Two moving slides in a fraction collector are pulled by toothed belts: GT2, 2 mm pitch, 6 mm wide, 0.6 thick under the teeth. Each needs a part that fixes its slide to one straight run of the belt, so 500 a year.

The slide offers a flat face with two M3 threads, 7 mm apart along the belt. The belt lies with its smooth back on that face, its middle 8 mm to one side of the threads' line. It is an endless belt and already runs round its pulleys when this part goes on. The other run passes 12.2 mm away and moves the opposite way. The drive pulls with up to 60 N and reverses all day. A slipping tooth would shift every later position by 2 mm.

Friction alone might let the belt creep, so the clamp has teeth. Nine grooves, 1.2 mm wide at 2 mm pitch, take the belt's teeth, and 60 N comes to under 7 N on each.

The grooves lie in a recess 0.5 mm deep. The belt's back is 0.6, so the screws squeeze it by 0.1 and the teeth can't climb out. The recess is 7 mm wide and open at one edge: the clamp slips over the endless belt from the side.

It is 20 mm long, 15.5 wide and 4 thick, which stays well clear of the other run. Two 3.4 mm holes lie beside the recess, so no screw pierces the belt.

Milled from 6061 flat bar and tumbled, it keeps the shape of its small grooves under steady clamping, where a plastic one would creep.

CAD program (CadQuery, mm):

```python
"""Belt clamp."""

import cadquery as cq

CLEAR = {2.9: 3.4, 3: 3.4, 4: 4.5, 5: 5.5, 6: 6.6}
GT2_BELT = (6, 0.6)
CLAMP_L, CLAMP_T, CLAMP_PITCH, CLAMP_RISE = 20, 4, 7, 8
CLAMP_GRIP = GT2_BELT[1] - 0.1  # squeezes the belt's back
GT2_PITCH = 2
GT2_GROOVE = (1.2, 0.8)

GT2_GROOVES = [GT2_PITCH * k for k in range(-4, 5)]


def make_belt_clamp():
    top = CLAMP_RISE + GT2_BELT[0] / 2 + 0.5
    clamp = (
        cq.Workplane("XY", origin=(0, (top - 4) / 2, 0))
        .rect(CLAMP_L, top + 4)
        .extrude(CLAMP_T)
        .edges("|Z")
        .fillet(1)
    )
    belt = cq.Workplane("XY", origin=(0, top - GT2_BELT[0] - 1, 0)).box(
        2 * CLAMP_L, GT2_BELT[0] + 1, CLAMP_GRIP, centered=(True, False, False)
    )
    grooves = (
        cq.Workplane("XY", origin=(0, top, CLAMP_GRIP))
        .pushPoints([(x, 0) for x in GT2_GROOVES])
        .slot2D(2 * GT2_BELT[0] + 2, GT2_GROOVE[0], 90)
        .extrude(GT2_GROOVE[1])
    )  # for the belt's teeth
    holes = (
        cq.Workplane("XY")
        .pushPoints([(-CLAMP_PITCH / 2, 0), (CLAMP_PITCH / 2, 0)])
        .circle(CLEAR[3] / 2)
        .extrude(CLAMP_T)
    )
    return clamp.cut(belt).cut(grooves).cut(holes)


result = make_belt_clamp()
```
